A folding net wing turns on steel hinge plates beside a steel rim plate. A block between the two spaces them and is the surface that the hinge plate rubs on.

Datum: the rim plate's face, midway between the two upper holes.

- Rim plate holes for M4: x ±19, at y 0 and y -19. Its edges lie at y +12 and -28, and it ends 25 mm to one side of the datum.
- The two upper screws pass on through the hinge plate: one is its pivot, the other runs in its curved slot, 4.5 mm wide. Each is drawn up with 175 N.
- The two lower screws are M4 × 8, put in from the far side of the 2 mm rim plate, and hold the block alone. The hinge plate sweeps over them and must not touch screws or nuts (7 across flats, 3.2 high).
- At its stop the wing pushes sideways on each upper screw with about 57 N.
- Friction must stay even over years of folding, without oil.
- 16,000 a year.

The block must rub dry, stay stiff under a constant squeeze and hold two nuts. Glass-filled nylon does all three, and 16,000 a year suits a mould.

The rubbing faces stand 6.5 mm off the rim plate. The lower nuts sit on a 2.5 mm base and end at 5.7, and their screws end at 6.0, so the hinge plate passes 0.5 mm clear.

Each upper screw has its own 10 mm boss. At the pivot its face of about 62 mm² carries 175 N at 2.8 MPa. At the other screw the hinge plate's slot leaves only about 34 mm² to rub, at 5.2 MPa, which is still little for this nylon. The lower bosses stop 0.5 mm short, so that only the upper ones rub. They have hexagon pockets, 7.3 across flats, which keep the nuts from turning.

The base is 50 by 33 mm. It stays inside the rim plate's upper and lower edges, and is flush with its end. Low ribs join the bosses in pairs. All of it draws straight out of a simple two-part mould, with 1 degree of draft on the outsides.

The part in FreeCAD (millimetres):

```python
"""Hinge block. Carries a hinge plate clear of the rim's nuts, and is its friction face"""

import math
import FreeCAD as App
import Part
from FreeCAD import Vector

RIM_ROWS = (159, 178)
PIVOT_X = 106
CLAMP_X = 144
BLOCK_T = 6.5
SIDES = (1, -1)


def polar(radius, angle):
    return radius * math.cos(math.radians(angle)), radius * math.sin(math.radians(angle))


def inset(high, draft):
    return high * math.tan(math.radians(draft))


def oblong(x0, x1, y0, y1, z, radius=0):
    if not radius:
        corners = [(x0, y0), (x1, y0), (x1, y1), (x0, y1)]
        return Part.makePolygon([Vector(x, y, z) for x, y in corners + corners[:1]])
    r, up = radius, Vector(0, 0, 1)
    return Part.Wire([
        Part.makeLine(Vector(x0 + r, y0, z), Vector(x1 - r, y0, z)),
        Part.makeCircle(r, Vector(x1 - r, y0 + r, z), up, 270, 360),
        Part.makeLine(Vector(x1, y0 + r, z), Vector(x1, y1 - r, z)),
        Part.makeCircle(r, Vector(x1 - r, y1 - r, z), up, 0, 90),
        Part.makeLine(Vector(x1 - r, y1, z), Vector(x0 + r, y1, z)),
        Part.makeCircle(r, Vector(x0 + r, y1 - r, z), up, 90, 180),
        Part.makeLine(Vector(x0, y1 - r, z), Vector(x0, y0 + r, z)),
        Part.makeCircle(r, Vector(x0 + r, y0 + r, z), up, 180, 270),
    ])


def hexagon(flats, x, y, z):
    corners = [polar(flats / math.sqrt(3), 60 * k) for k in range(6)]
    return Part.makePolygon([Vector(x + cx, y + cy, z) for cx, cy in corners + corners[:1]])


def pad(x0, x1, y0, y1, start, end, radius=0, draft=0):
    """A block from start up to end, narrowing by the draft."""
    d = inset(end - start, draft)
    top_radius = radius - d if radius else 0
    return Part.makeLoft([
        oblong(x0, x1, y0, y1, start, radius),
        oblong(x0 + d, x1 - d, y0 + d, y1 - d, end, top_radius),
    ], True, True)


def boss(d, start, end, spot, draft):
    """A round of diameter d at start, narrowing by the draft toward end."""
    high = end - start
    return Part.makeCone(d / 2, d / 2 - inset(high, draft), high, Vector(*spot, start))


half, drop = (CLAMP_X - PIVOT_X) / 2, RIM_ROWS[0] - RIM_ROWS[1]
upper, lower = ([(side * half, y) for side in SIDES] for y in (0, drop))

plate = pad(-half - 6, half + 6, drop - 7, 7, 0, 2.5, radius=3, draft=1)
bosses = [boss(10, 2.5, BLOCK_T, spot, 1) for spot in upper]
bosses += [boss(11.4, 2.5, BLOCK_T - 0.5, spot, 1) for spot in lower]
ribs = [pad(-half, half, y - 0.9, y + 0.9, 2.5, BLOCK_T - 1, draft=1) for y in (0, drop)]
part = plate.multiFuse(bosses + ribs).removeSplitter()

for spot in upper + lower:
    part = part.cut(Part.makeCylinder(4.3 / 2, BLOCK_T, Vector(*spot, 0)))
for spot in lower:
    part = part.cut(Part.makeLoft([
        hexagon(7.3 - 2 * inset(BLOCK_T - 2.5, 1), *spot, 2.5),
        hexagon(7.3, *spot, BLOCK_T),
    ], True, True))

result = part.removeSplitter()
Part.show(result)
```
